The upper half of a spraying drone's electronics housing must keep out rain, sun and hose water for years. Datum is the centre of the seam with the lower half. The seam's outline is 262 by 290 mm with cut corners; along it stands a lip 3 mm high and 1.15 mm thick, 1.25 mm in from the outside, which should press on a foam cord 1.5 mm wide and 4 mm high. Four arms leave at 45° in rubber seals that need 45 mm round openings centred on the seam. Inside are a plate of 246 by 250 mm with its corners cut by 33 mm each way, 27 mm up, and a controller that reaches 59 mm at the middle. Brackets offer M3 nuts at x = ±127, y = ±20, 14.5 mm up. It comes off for repairs. We need 300 a year for five years.

The seal decides the process. The cord needs a groove in the rim, and thermoforming can't form one, so this is an injection moulding; 1,500 pieces over five years share the tool. ASA stands up to sun and rain.

The wall is 2.4 mm with 3° of draft. Toward the rim it thickens to 3.8 mm, enough for a groove 1.65 mm wide and 5.6 mm deep. With the lip 3 mm in, 2.6 mm remains for the 4 mm cord, so it is squeezed by about a third. The arm openings are half circles open at the rim, and leave the mould without slides.

Side screw holes would need slides, so they are drilled in a jig. Each has a small flat pad square to its screw, because a washer on the drafted wall would sit on one edge. The top is two domed pods with a lower band between them. The band's inside is still about 63 mm up, clear of the controller. Where the band's ends meet the pods, the wall has four ridges inside, at x = ±52, y = ±125. Left sharp, they would overlap the plate's edge by about 0.1 mm, so they are cut back flat from the rim to 3 mm above the plate. That leaves a gap of 1.2 mm to the plate, and still 1 mm of wall beside the groove.

The model, in CadQuery:

```python
"""Canopy."""

from math import cos, radians, sin, sqrt, tan
import cadquery as cq

ARM_ANGLES = (45, 135, 225, 315)
M3_CLEAR = 3.4
PLATE_T, PLATE_GAP = 2, 50
PLATE_FACE = PLATE_GAP / 2 + PLATE_T
BRACKET_T = 1.5
CANOPY_SCREW_Y = 20
CANOPY_SCREW_DROP = 14
WALL, DRAFT = 2.4, 3
POD = [(47, 126), (66, 142), (90, 142), (131, 101)]     # half outline of a side pod at the seam
POD_CORNER, SHOULDER = 12, 6
DOME_R, DOME_Z = 330, 75
BAND = [(56, 145), (56, 128), (68, 105)]                # quarter outline of the middle band; the wide part lies in the pods
BAND_CORNER, BAND_EDGE, BAND_R, BAND_Z = 7, 4, 320, 66
PORT_R, PORT_D = sum(POD[-1]) / sqrt(2), 45
GROOVE_H, GROOVE_INSET, GROOVE_W = 5.6, 1.1, 1.65
RIM_T, RIM_DRAFT = 3.8, 0.6     # the canopy's wall thickens inward toward its rim
WASHER_SEAT = 8                 # a wedge under each canopy screw's washer, square to the screw
RIDGE_CUT_Y, RIDGE_CUT_H = 126.5, 30    # the inner ridges at the band's ends are cut back so far, clear of the plate's edge


def mirrored(half):
    """A closed outline from its half on the +y side."""
    return [*half, *[(x, -y) for x, y in reversed(half)]]


def quartered(quarter):
    """A closed outline from its first quadrant."""
    return mirrored([*quarter, *[(-x, y) for x, y in reversed(quarter)]])


def corners(x, y):
    return [(x, y), (-x, y), (-x, -y), (x, -y)]


def rounded_outline(points, radius, inset=0):
    outline = cq.Wire.makePolygon([cq.Vector(x, y, 0) for x, y in points], close=True)
    outline = outline.fillet2D(radius, outline.Vertices())
    if inset:
        outline = outline.offset2D(-inset, "arc")[0]
    return cq.Workplane("XY").newObject([outline]).toPending()


def band_outline(inset):
    return rounded_outline(quartered(BAND[::-1]), BAND_CORNER, inset)


def pod_outline(inset):
    return rounded_outline(mirrored(POD)[::-1], POD_CORNER, inset)


def hull_outline(inset):
    return rounded_outline(quartered(POD[::-1]), POD_CORNER, inset)


def belly_outline(inset):
    return rounded_outline(corners(*BAND[0]), BAND_CORNER, inset)


def canopy_body(inset):
    """Two domed side pods and the lower band between them; with inset, the room inside."""
    dome = cq.Workplane("YZ", origin=(0, 0, DOME_Z - DOME_R)).sphere(DOME_R - inset)
    pod = (
        pod_outline(inset)
        .extrude(DOME_Z, taper=DRAFT)
        .intersect(dome)
        .faces("%SPHERE")
        .edges()
        .fillet(SHOULDER - inset)
    )
    arch = (
        cq.Workplane("YZ", origin=(0, 0, BAND_Z - BAND_R))
        .circle(BAND_R - inset)
        .extrude(BAND_R / 2, both=True)
    )
    band = (
        band_outline(inset)
        .extrude(DOME_Z, taper=DRAFT)
        .intersect(arch)
        .faces(">Z")
        .edges()
        .fillet(BAND_EDGE - inset)
    )
    return band.union(pod).union(pod.mirror("YZ"))


def arm_ports():
    port = (
        cq.Workplane("YZ")
        .workplane(offset=PORT_R - 3 * WALL)
        .circle(PORT_D / 2)
        .extrude(6 * WALL)
    )
    ports = cq.Workplane("XY")
    for a in ARM_ANGLES:
        ports = ports.add(port.rotate((0, 0, 0), (0, 0, 1), a))
    return ports.combine()


def seam_prism(inset, height, draft):
    hull = hull_outline(inset).extrude(height, taper=draft)
    belly = belly_outline(inset).extrude(height, taper=draft)
    return hull.union(belly)


CANOPY_SCREW_Z = PLATE_FACE + BRACKET_T - CANOPY_SCREW_DROP
CANOPY_SCREW_X = POD[-1][0] - (CANOPY_SCREW_Z - WASHER_SEAT / 2) * tan(radians(DRAFT)) - WASHER_SEAT / 2 * tan(radians(RIM_DRAFT))
CANOPY_HOLES = [
    cq.Plane(
        origin=(side * CANOPY_SCREW_X, y, CANOPY_SCREW_Z),
        xDir=(0, side, 0),
        normal=(side * cos(radians(RIM_DRAFT)), 0, sin(radians(RIM_DRAFT))),
    )
    for side in (1, -1)
    for y in (CANOPY_SCREW_Y, -CANOPY_SCREW_Y)
]


def canopy_moulding():
    # reaches past the room only at the four ridges
    ridge_cut = (
        cq.Workplane("XY")
        .rect(2 * BAND[0][0], 2 * RIDGE_CUT_Y)
        .extrude(RIDGE_CUT_H, taper=RIM_DRAFT)
    )
    room = (
        canopy_body(WALL)
        .intersect(seam_prism(RIM_T, DOME_Z, RIM_DRAFT))
        .union(ridge_cut)
    )
    groove = seam_prism(GROOVE_INSET, GROOVE_H, DRAFT).cut(
        seam_prism(GROOVE_INSET + GROOVE_W, GROOVE_H, -RIM_DRAFT)
    )
    moulding = canopy_body(0)
    for plane in CANOPY_HOLES:
        moulding = moulding.union(
            cq.Workplane(plane).rect(WASHER_SEAT, WASHER_SEAT).extrude(-WALL / 2)
        )
    return moulding.cut(room).cut(groove).cut(arm_ports())


canopy = canopy_moulding()
for plane in CANOPY_HOLES:
    canopy = canopy.cut(cq.Workplane(plane).circle(M3_CLEAR / 2).extrude(-2 * WALL))

result = canopy
```
